This rib closes each end of the fixed centre section of a small aircraft's wing, where the removable panel butts on. Sizes are ahead of the flap hinge line and above the flat underside.

- Wing section: leading edge 565 ahead, 85 deep, with 1.4 mm skins bonded over the rib.
- Wing blade, 20 x 56, passes through at 287.9 / 38.5, tilted 3.5° with its top forward.
- Rear spar: a channel 28 high, 12 deep, 1.2 thick, open forward; its web's rear face is 18 ahead, its middle 15.5 up.
- Carrier plate tenon, 8 x 24, at 184.4 / 33.8, with the same tilt.
- Electrical socket: 18 mm hole at 228 / 48.
- Two 12 mm panel pins arrive at 490 / 35.7 and 70 / 20.7, sloping 2° down toward the middle of the aircraft, as the panel does. They resist 150 N m of wing twist.
- Outdoors, humid. 24 a year, both hands from one part.

Twist of 150 N m over pins 420 mm apart puts 360 N on each pin. In 6 mm plywood that is 360 / (12 × 6) = 5 MPa of bearing pressure, which is modest, and plywood glues well to skins and blade. It is laser-cut, then varnished on faces, edges and holes against damp.

The outline stays 1.5 mm inside the wing section: 1.4 for the skin and 0.1 for glue. At the rear it narrows to a tongue that enters the channel.

The pin sockets are drilled, because they set the panel's angle, and are 12.4 mm wide so that the panel slides on. The blade's opening is 20.2 x 57 mm and tilted with the blade. A slot of about 106 x 38 mm between the front pin and the blade saves weight where nothing attaches.

The model, in CadQuery:

```python
"""Centre rib. x runs aft from the flap hinge line, so places ahead of it are negative; y runs up from the wing's flat underside."""

import math
import cadquery as cq

BOND = 0.1
PLAY = 0.2  # of a tenon in its slot
FRAMES = {"rear": (1816, 9)}
HINGE_Y, WING_Z, ROOT_X, INCIDENCE, DIHEDRAL = 1985, 897, 260, 3.5, 2
CENTRE_HALF = 255.5
NOSE_ROOT, THICK_ROOT = 565, 85  # leading edge ahead of the hinge line, and depth
NOSE_Z, COVE_Z, HINGE_Z, CHIN, LIP, WING_WALL = 26, 31, 15.5, 0.22, 10, 1.4
SPAR_Y, SPAR_Z = 1700, 56
JOINER = (20, 56)
CARRIER_T, CARRIER_Z, CARRIER_TENON = 8, (922, 962), 24
ROOT_RIB_T = 6
DRAG_PINS = [(-490, 36), (-70, 21)]
DRAG_PIN = (12, 40)
WING_LOOM, WING_LOOM_D = (-228, 48), 18
CHANNEL, CHANNEL_BACK = (28, 12, 1.2), 18  # rear spars, and their web ahead of the hinge line


def tan(degrees):
    return math.tan(math.radians(degrees))


def steps(first, last, count):
    return [first + (last - first) * k / count for k in range(count + 1)]


def in_section(y, z):
    """A point of the aircraft, in the inclined section of the wing."""
    y, z, a = y - HINGE_Y, z - WING_Z, math.radians(INCIDENCE)
    return y * math.cos(a) - z * math.sin(a), y * math.sin(a) + z * math.cos(a)


def inside(points, inset, side):
    """A section's line moved inward; side is 1 for an upper line and -1 for a lower one."""
    moved = [(points[0][0] + inset, points[0][1])]
    for before, (y, z), after in zip(points, points[1:], points[2:] + points[-1:]):
        dy, dz = after[0] - before[0], after[1] - before[1]
        length = math.hypot(dy, dz)
        moved.append((y + side * inset * dz / length, z - side * inset * dy / length))
    return moved[:-1] + [(points[-1][0], moved[-1][1])]


def wing_height(y):
    s = max(1 + y / NOSE_ROOT, 0)
    return NOSE_Z + (COVE_Z - NOSE_Z) * s + (THICK_ROOT - (2 * NOSE_Z + COVE_Z) / 3) * 1.5 * math.sqrt(3 * s) * (1 - s)


def wing_top(inset=0, end=-LIP, count=24):
    nose = NOSE_ROOT
    return inside([(y, wing_height(y)) for y in (-nose + (nose + end) * t * t for t in steps(0, 1, count))], inset, 1)


def wing_chin(inset=0, count=14):
    """The underside from the leading edge to where it is flat."""
    nose = NOSE_ROOT
    points = [(-nose + CHIN * nose * t * t, NOSE_Z * (1 - math.sqrt(1 - (1 - t * t) ** 4))) for t in steps(0, 1, count)]
    return inside(points, inset, -1)


def inclined_slot(at, width, height):
    """A cutter for a rectangular slot that stands square to the aircraft."""
    return (
        cq.Workplane("XY")
        .transformed(offset=(at[0], at[1], 0), rotate=(0, 0, INCIDENCE))
        .rect(width, height)
        .extrude(ROOT_RIB_T)
    )


RIB_END = CHANNEL_BACK + CHANNEL[1] + PLAY
CARRIER_AT = (FRAMES["rear"][0] - FRAMES["rear"][1] - CARRIER_T / 2, sum(CARRIER_Z) / 2)

# A section of the room inside the skin
inset = WING_WALL + BOND
top = wing_top(inset)
chin = wing_chin(inset)[::-1]
rib = (
    cq.Workplane("XY")
    .spline(top, parameters=[float(k) for k in range(len(top))])
    .lineTo(-LIP, inset)
    .lineTo(*chin[0])
    .spline(chin, parameters=[float(k) for k in range(len(chin))])
    .close()
    .extrude(ROOT_RIB_T)
)

# ended by a tongue for the rear spar
high, deep, wall = CHANNEL
rib = rib.cut(
    cq.Workplane("XY", origin=(-RIB_END, 0, 0)).box(200, 200, ROOT_RIB_T, centered=(False, True, False))
).union(
    cq.Workplane("XY", origin=(-RIB_END, HINGE_Z, 0)).box(
        deep - wall, high - 2 * wall - PLAY, ROOT_RIB_T, centered=(False, True, False)
    )
)

# For the spar and the carrier
rib = rib.cut(
    inclined_slot(in_section(SPAR_Y, WING_Z + SPAR_Z), JOINER[0] + 2 * BOND, JOINER[1] + 0.8 + 2 * BOND)
).cut(inclined_slot(in_section(*CARRIER_AT), CARRIER_T + PLAY, CARRIER_TENON + 0.5))

# For the loom, to lighten it, and for the drag pins
pin_drop = (ROOT_X - CENTRE_HALF + ROOT_RIB_T / 2) * tan(DIHEDRAL)
result = (
    rib.pushPoints([WING_LOOM])
    .circle(WING_LOOM_D / 2)
    .extrude(ROOT_RIB_T, combine="cut")
    .pushPoints([(-NOSE_ROOT / 2 - 115, THICK_ROOT * 0.42)])
    .slot2D((NOSE_ROOT - 330) * 0.45, THICK_ROOT * 0.45)
    .extrude(ROOT_RIB_T, combine="cut")
    .pushPoints([(y, z - pin_drop) for y, z in DRAG_PINS])
    .circle((DRAG_PIN[0] + 0.1 + 0.3) / 2)
    .extrude(ROOT_RIB_T, combine="cut")
)
```
